The side structure of our construction-kit car hangs on its electronics box through a small corner piece, one per side, 100,000 a year.

Datum is the piece's lower hole centre. A snap pin of 4.85 mm comes from the box, along the car. The box's face is 4.3 mm ahead of the datum. The pin's collar is 5.8 across and 0.85 thick to each side of a plane 4 mm ahead. Its 5.4 mm lip needs a ledge to catch on 3.1 mm behind the datum.

Exactly 8 mm above runs a cross axle, 4.75 over arms of 1.8, square to the pin and pointing outward. It must not turn in the piece, yet a child should be able to slide it. The side beam it carries starts 4.1 mm outboard and reaches 69 mm behind the axle. Another beam's face is 4.3 mm ahead at that height.

A child may lift the whole car, 3.1 N, by one side beam.

Two holes at right angles, 8 mm apart, are all this piece has to hold in place. The load is only 3.1 N, but a child may hold the side beam by its far end, 69 mm behind the axle, which puts 214 N mm on the piece. Were the walls beside the pin hole 0.75 mm thick throughout, as they are at the recesses, they would see 214 / (2 × 0.75 × 7.4² / 6) = 16 MPa. ABS yields near 40 MPa, so I mould it in ABS and leave it solid.

The pin hole is 4.95 mm with a recess 6.1 mm wide at each end. Each recess floor lies 3.1 mm from the centre: one takes the collar, the other catches the lip, and the pin can enter from either side. The axle's hole is cross-shaped and clears the tips by 0.08 mm. Its shape stops the axle turning, and two ribs, 0.04 mm tight, grip it so that a hand can still slide it.

The block is 7.4 mm along the pin, which leaves 0.6 mm to the box, and 7.6 mm along the axle, clear of the side beam. Both ends are rounded about their holes, with about 1.2 mm of wall, less at the recesses. The tool opens along the axle, and two slides meet in the pin hole.

The part in build123d (millimetres):

```python
"""Cross block 2. Origin in the middle of the axle's hole, 8 mm above the brief's datum; x points down to the pin hole, y runs along the pin, z along the axle."""

import math
from functools import cache
from build123d import *

PITCH = 8
BEAM_T = 7.8  # along the holes
BEAM_W = 7.4
HOLE_D = 4.95
RECESS_D = 6.1
RECESS_DEPTH = 0.8
SEAT = BEAM_T / 2 - RECESS_DEPTH  # floor of a recess, from the beam's middle
DRAFT = 1
HOLE_DRAFT = 1.2
RECESS_DRAFT = 5
GRIP_L = 2.8  # straight land of a gripping hole
HOLE_LAND = 1
LEAD_IN = 0.3
AXLE_D = 4.75
AXLE_ARM = 1.8
CROSS_D = AXLE_D + 0.08  # a cross hole clears the axle's tips
CROSS_ARM = AXLE_ARM + 0.04
CROSS_RIB_W = 0.6  # two ribs grip the tips of one arm and spring the wall oval: a hand slides it with 10 to 30 N
CROSS_RIB_L = 1.6
CROSS_RIB_RAMP = 15
CROSS_GRIP = 0.04


def lean(height, draft=DRAFT):
    return height * math.tan(math.radians(draft))


def turned(points):
    """A solid of revolution about z through (radius, z) points."""
    with BuildPart() as solid:
        with BuildSketch(Plane.XZ):
            Polygon(*points, align=None)
        revolve(axis=Axis.Z)
    return solid.part


RECESS = [(RECESS_D / 2 - lean(RECESS_DEPTH, RECESS_DRAFT), SEAT), (RECESS_D / 2, PITCH / 2), (0, PITCH / 2)]


@cache
def pin_hole():
    half = [(HOLE_D / 2, HOLE_LAND), (HOLE_D / 2 + lean(SEAT, HOLE_DRAFT), SEAT), *RECESS]
    return turned([*[(r, -z) for r, z in reversed(half)], *half])


def grip(d, depth, land):
    """A bore from z = 0 that is straight over its land, and opens to a chamfered mouth at depth."""
    way, deep = math.copysign(1, depth), abs(depth)
    land = min(land, deep - LEAD_IN - 0.1)
    throat = d / 2 + lean(deep - LEAD_IN - land, HOLE_DRAFT)
    side = [(d / 2, 0), (d / 2, land), (throat, deep - LEAD_IN), (throat + LEAD_IN + 0.1, deep + 0.1), (0, deep + 0.1)]
    return turned([(0, 0), *[(r, way * z) for r, z in side]])


def cross_ribs(depth, length, squeeze):
    """The two ribs of a cross hole, on x, from z = 0 to a ramp toward the mouth at depth."""
    way, r = math.copysign(1, depth), (AXLE_D - squeeze) / 2
    side = [(r, 0), (r, length), (r + lean(1, CROSS_RIB_RAMP), length + 1), (PITCH / 2, length + 1), (PITCH / 2, 0)]
    with BuildPart() as ribs:
        add(turned([(x, way * z) for x, z in side]), rotation=(0, 0, 45))
        Box(2 * PITCH, CROSS_RIB_W, 4 * PITCH, mode=Mode.INTERSECT)
    return ribs.part


@cache
def cross_hole(up=BEAM_T / 2, down=BEAM_T / 2, rib=CROSS_RIB_L, squeeze=CROSS_GRIP):
    """A cross hole that two cores form, which meet at z = 0; a blind one has one core."""
    depths = [depth for depth in (up, -down) if depth]
    with BuildPart() as tips:
        for depth in depths:
            add(grip(CROSS_D, depth, GRIP_L), rotation=(0, 0, 45))
        for depth in depths:
            add(cross_ribs(depth, rib / len(depths), squeeze), mode=Mode.SUBTRACT)
    with BuildSketch() as cross:
        Rectangle(PITCH, CROSS_ARM)
        Rectangle(CROSS_ARM, PITCH)
    with BuildPart() as hole:
        for depth in depths:
            way, land = math.copysign(1, depth), min(GRIP_L, abs(depth) / 2)
            extrude(cross.sketch, amount=way * land)
            extrude(cross.sketch.moved(Pos(Z=way * land)), amount=depth - way * (land - 1), taper=-HOLE_DRAFT)
        add(tips.part, mode=Mode.INTERSECT)
    return hole.part


SIDE_HOLE_TURN = (-90, 0, 0)

with BuildPart() as part:
    with BuildSketch():
        Circle(BEAM_W / 2)
        Rectangle(2 * PITCH, BEAM_W, align=(Align.MIN, Align.CENTER))
    extrude(amount=BEAM_T / 2, both=True, taper=DRAFT)
    with BuildSketch(Plane.XZ):
        SlotCenterPoint((0, 0), (PITCH - 0.1, 0), BEAM_T - 0.2)
    extrude(amount=PITCH, both=True, mode=Mode.INTERSECT)
    add(cross_hole(), mode=Mode.SUBTRACT)
    with Locations((PITCH, 0)):
        add(pin_hole(), rotation=SIDE_HOLE_TURN, mode=Mode.SUBTRACT)

result = part.part
```
